At the end of its outward stroke, an air piston's 9 mm flange runs toward a fixed flat wall with a 6.4 mm hole, and something between them must soften the meeting. The flange's front face is the datum; ahead of it the rod is 5.97 mm across, and the surrounding bore is 10 mm, through which air must still flow past. Each piston brings 0.033 J at 0.5 m/s and keeps pushing with 63 N, in greased air at 0 to 60 °C; the part must stay with the rod when that is withdrawn, and 10,000 are used a year.

A plain polyurethane ring does the job. TPU withstands repeated blows and grease, and moulds in a simple tool.

The bore is 5.6 mm, so the ring stretches by 6.6 per cent onto the 5.97 mm rod and grips it. It then needs no groove, and comes out with the rod.

The outside is 9 mm, matching the flange. Once the ring is stretched, that leaves a gap of about 0.4 mm all round for air, and room to bulge. Against the wall with its 6.4 mm hole it bears on about 35 mm².

The ring is 1.5 mm thick, and its edges on one face are broken by 0.3 mm. How far it compresses under the blow and the push together has to be tested.

The part in CadQuery (millimetres):

```python
"""Bumper. Along z toward the flange: the plain face at z = 0 meets the wall, the face with broken edges at z = 1.5 lies on the flange."""

import cadquery as cq

EDGE = 0.3  # broken edges and lead-ins
BUMPER_D, BUMPER_BORE, BUMPER_T = 9, 5.6, 1.5  # stretched onto the rod, and captive there

bumper = (
    cq.Workplane("XY")
    .circle(BUMPER_D / 2)
    .circle(BUMPER_BORE / 2)
    .extrude(BUMPER_T)
    .faces(">Z")
    .edges()
    .chamfer(EDGE)
)

result = bumper
```
